- Mounting plate for the power electronics of a 24 V forklift. It is wired on the bench and then screwed to a steel bulkhead.
- Datum: y to the right from the truck's centre, z from the floor.
- Bulkhead threads, M6: y = 137 and 400, z = 407 and 737.
- Free area: y = 114 to 423, z = 377 to 753. Cable grommets lie just above it.
- Each unit has two M5 screws, 8 mm long, through 3 mm feet:
  - traction controller: y = 335, z = 430 and 614
  - steering controller: y = 212, z = 433 and 587
  - main fuse: y = 372, z = 633 and 727
  - contactor: y = 300, z = 638 and 722
  - pump controller: y = 200, z = 633 and 727
  - steering fuse: y = 194 and 258, z = 610
- The units weigh 4.3 kg together. The controllers cool through their bases.
- Closed, dry bay; 200 a year.

The controllers give off their heat through their bases, so the plate should spread it as well as carry them. Aluminium 6061 conducts about three times as well as the steel behind it. The plate stays bare, with no paint between it and the units.

It is 6 mm thick because the units' screws go straight into it. An 8 mm screw through a 3 mm foot leaves 5 mm of thread in the plate and doesn't touch the bulkhead. No nuts are needed behind, so the plate lies flat.

The outline is a plain rectangle, 287 x 354 mm, with 5 mm corners. It stays 11 mm clear at both sides, 18 mm above the bay's floor and 4 mm below the grommets. Laser cutting gives the outline, and a jig places the twelve unit holes. Four 6.6 mm holes let the wired panel be lifted out whole.

The model, in OpenSCAD:

```openscad
// Control panel. Here y runs to the left, so the brief's y values are negative; x = 0 is the bulkhead's face, and z is from the floor.

$fn = 96;

SIDES = [-1, 1];  // the two ends of a unit
CLEAR_6 = 6.6;    // clearance hole for M6
eps = 1;

PANEL_T = 6;
PANEL_Y = [-412, -125];
PANEL_Z = [395, 749];
PANEL_R = 5;
PANEL_SCREWS = [for (y = [-400, -137], z = [407, 737]) [y, z]];

UNIT_HOLE_D = 5;
UNIT_HOLE_GAP = 7;  // from a unit's end to its screw

// centre y, centre z, length, angle of the length from the y axis
PANEL_UNITS = [
    [-335, 522, 170, 90],  // Traction controller
    [-212, 510, 140, 90],  // Steering controller
    [-372, 680, 80, 90],   // Main fuse
    [-226, 610, 50, 0],    // Steering fuse
    [-300, 680, 70, 90],   // Line contactor
    [-200, 680, 80, 90],   // Pump controller
];

// A rectangle with rounded corners
module oblong(u, v, radius) {
    translate([u[0], v[0]])
        offset(r = radius) offset(delta = -radius)
            square([u[1] - u[0], v[1] - v[0]]);
}

module unit_holes(unit) {
    translate([unit[0], unit[1]])
        rotate(unit[3])
            for (k = SIDES)
                translate([k * (unit[2] / 2 + UNIT_HOLE_GAP), 0, -PANEL_T - eps])
                    cylinder(d = UNIT_HOLE_D, h = PANEL_T + 2 * eps);
}

// Drawn in (y, z), with the thickness along x
rotate([90, 0, 90])
    difference() {
        translate([0, 0, -PANEL_T])
            linear_extrude(height = PANEL_T)
                oblong(PANEL_Y, PANEL_Z, PANEL_R);

        for (s = PANEL_SCREWS)
            translate([s[0], s[1], -PANEL_T - eps])
                cylinder(d = CLEAR_6, h = PANEL_T + 2 * eps);

        for (unit = PANEL_UNITS)
            unit_holes(unit);
    }
```
